Three slotted light sensors along the left of a linear axis tell the controller where the slider is. Something on the slider has to break their beams without touching them at 500 mm/s.

Sizes in mm, left of the slider's centreline and up from the rail's foot. The slider's left pad has a cross notch 12 wide with its floor at height 51.6, running from 17 to 24.8 out, with an M3 thread at 21 out. A tool plate covers the pad at 54.3, so everything in the notch stays below that; the screw's head is 1.2 high. The sensors' slots are open at the top and run lengthwise, from 29.6 to 34.5 out, with floor at 39.6 and rim at 48.6. Reach at least 6 into them. There is no load but acceleration. 1,500 a year.

It is an L of thin sheet: one leg lies in the notch, the other hangs in the sensors' slots. Laser cutting and one bend make it without a special tool, and 304 stainless needs no coating.

The sheet is 0.46 mm thick. With the 1.2 mm screw head on top it reaches 53.3, about 1 mm below the tool plate. The flat leg is 11.8 wide in the 12 mm notch, so the notch keeps it square and a single M3 screw is enough.

The blade hangs with its outer face 32.1 out, which leaves 2 mm or more to each side of the slot. It ends at height 41.2: 7.4 mm deep in the slot and 1.6 mm above the floor. The flat leg crosses 3 mm above the sensors' rims.

The bend has a 0.5 mm inner radius, and the blade's lower corners are rounded to 1 mm.

CAD program (FreeCAD, mm):

```python
"""Flag.

The origin is on the notch's floor at the screw's axis: 21 left of the slider's centreline, 51.6 above the rail's foot.
x runs to the right, so the blade is at negative x; y runs along the stroke, z up.
"""

import math

import FreeCAD as App
import Part
from FreeCAD import Vector

CLEAR = {3: 3.4, 4: 4.5}
PAD_IN = 17
PAD_X = 21
NOTCH_Z = 51.6
FLAG_T, FLAG_R, FLAG_W, FLAG_IN, FLAG_OUT, FLAG_LOW, FLAG_CORNER = 0.46, 0.5, 11.8, PAD_IN + 0.2, 32.1, 41.2, 1

reach, root, low = PAD_X - FLAG_OUT, PAD_X - FLAG_IN, FLAG_LOW - NOTCH_Z
side = -FLAG_W / 2

# Both bend radii share one centre
bend = Vector(reach + FLAG_T + FLAG_R, side, -FLAG_R)
diagonal = Vector(-math.sqrt(0.5), 0, math.sqrt(0.5))

p1 = Vector(root, side, 0)
p2 = Vector(root, side, FLAG_T)
p3 = Vector(bend.x, side, FLAG_T)
p4 = Vector(reach, side, bend.z)
p5 = Vector(reach, side, low)
p6 = Vector(reach + FLAG_T, side, low)
p7 = Vector(reach + FLAG_T, side, bend.z)
p8 = Vector(bend.x, side, 0)

profile = Part.Wire([
    Part.LineSegment(p1, p2).toShape(),
    Part.LineSegment(p2, p3).toShape(),
    Part.Arc(p3, bend + diagonal * (FLAG_R + FLAG_T), p4).toShape(),
    Part.LineSegment(p4, p5).toShape(),
    Part.LineSegment(p5, p6).toShape(),
    Part.LineSegment(p6, p7).toShape(),
    Part.Arc(p7, bend + diagonal * FLAG_R, p8).toShape(),
    Part.LineSegment(p8, p1).toShape(),
])
part = Part.Face(profile).extrude(Vector(0, FLAG_W, 0))

# Lower corners of the flag
corners = [
    e for e in part.Edges
    if abs(e.CenterOfMass.z - low) < 1e-4 and abs(abs(e.CenterOfMass.y) - FLAG_W / 2) < 1e-4
]
part = part.makeFillet(FLAG_CORNER, corners)

part = part.cut(Part.makeCylinder(CLEAR[3] / 2, FLAG_T + 2, Vector(0, 0, -1)))

result = part
Part.show(result)
```
